- 18,000 a year, three in each multistage coolant pump.
- Limits the leakage from an impeller's outlet back to its inlet, around the impeller's neck.
- Neck: stainless, 36 mm outside diameter, turning at about 3,440 rpm. Its end stands 2 mm above the casing deck, and it enters this part from above at assembly.
- Room for the part: 47 mm in diameter and 5.5 mm high, standing on the deck. The deck has a 33 mm hole, the roof a 39 mm one.
- The neck doesn't run exactly in the middle of that room, so the part must be free to follow it sideways.
- Pressure above the part is up to 1.27 bar higher than below it.
- It runs in water-based emulsion up to 60 °C with fine chips, and may be touched by the neck.

The neck passes at π × 0.036 m × 3,440 / 60 = 6.5 m/s and will touch this ring now and then. PTFE takes that without seizing on stainless, and the emulsion doesn't attack it. It is a plain ring, turned from tube.

The bore is 36.5 mm, which leaves 0.25 mm a side around the neck. The outside is 46 mm in a 47 mm room, so the ring can move 0.5 mm any way and centre itself on the neck. At 5 mm high it keeps 0.5 mm of play under the roof. The higher pressure above presses it on the deck, and that closes the way around its outside.

The upper mouth has a 30° chamfer, 1.2 mm deep, which opens it to 37.9 mm. The neck therefore finds its way in even when the ring lies fully to one side. Below the chamfer, 1.8 mm of straight bore still laps the neck.

The model, in FreeCAD:

```python
"""Neck ring."""

from math import radians, tan

import FreeCAD as App
import Part
from FreeCAD import Vector

NECK_R = 18
NECK_RING_D = 46
NECK_RING_H = 5
NECK_PLAY = 0.5
LEAD_IN = 1.2  # depth of the 30 degree chamfer at the upper mouth of the bore


def lead_in(shape, d, z, depth=LEAD_IN):
    """Chamfers the mouth at z of a bore that runs down from it."""
    mouth_r = d / 2 + depth * tan(radians(30))
    return shape.cut(Part.makeCone(d / 2, mouth_r, depth, Vector(0, 0, z - depth)))


def make_ring(inside, outside, height):
    ring = Part.makeCylinder(outside / 2, height)
    return ring.cut(Part.makeCylinder(inside / 2, height))


ring = make_ring(2 * NECK_R + NECK_PLAY, NECK_RING_D, NECK_RING_H)
ring = lead_in(ring, 2 * NECK_R + NECK_PLAY, NECK_RING_H)

result = ring
Part.show(result)
```
